- Lower guide of a vertical ram that carries a 50.8 mm chuck. Shifting this guide sideways levels the chuck.
- Datum: the ram's axis and a machined face under the frame's floor, height 0.
- Ram: hardened and ground, 9.99 mm diameter, stroke 10 mm. At the top of the stroke its full diameter ends 4 mm below the face.
- Upper guide: its middle is 65.5 mm above this one's.
- Floor: 15 mm hole through it, a flat seat 32 mm across, and three M3 threads on a 22 mm circle.
- Shift needed: 0.08 mm any way, then held firmly.
- Side load about 30 N; greased, slow hand motion.
- Play on the ram: 0.01 mm.
- 100 a year.

This guide has to fit closely and still be movable, so it is a flanged bush that is screwed on, not pressed in. That also leaves the honed bore round.

It is turned from CuSn12 bronze, which runs well on a hardened ram. The bore is 10 mm, giving the 0.01 mm of play. The guide is 8 mm long: 30 N over 10 × 8 mm is only 0.4 MPa.

The flange is 4 mm thick, because the ram's full diameter reaches no lower at the top of its stroke. The other 4 mm goes up into the floor. There the bush is 14 mm across in a 15 mm hole, and the screw holes are 3.6 mm for M3. The screws thus allow 0.3 mm each way, well over the 0.08 mm asked, so a small error in the threads' position does no harm. The 30 mm flange leaves room for washers over the wide holes.

CAD program (CadQuery, mm):

```python
"""Tail bush, upright on the ram's axis; z = 0 is the flange's lower face, 4 mm below the brief's datum face."""

import cadquery as cq

EDGE = 0.3
TAIL_BORE = 10
LAND = 8
TAIL_BUSH_D, TAIL_FLANGE_D, TAIL_FLANGE_T, TAIL_HOLE = 14, 30, 4, 3.6  # shifted on its screws to level the chuck
TAIL_PCD = 22

bush = (
    cq.Workplane("XY")
    .circle(TAIL_FLANGE_D / 2)
    .extrude(TAIL_FLANGE_T)
    .edges("%CIRCLE")
    .chamfer(EDGE)
    .faces(">Z")
    .workplane()
    .circle(TAIL_BUSH_D / 2)
    .extrude(LAND - TAIL_FLANGE_T)
    .faces(">Z")
    .edges()
    .chamfer(EDGE)
)

bush = (
    bush.faces(">Z")
    .workplane()
    .hole(TAIL_BORE)
    .polarArray(TAIL_PCD / 2, 90, 360, 3)
    .hole(TAIL_HOLE)
)

result = bush
```
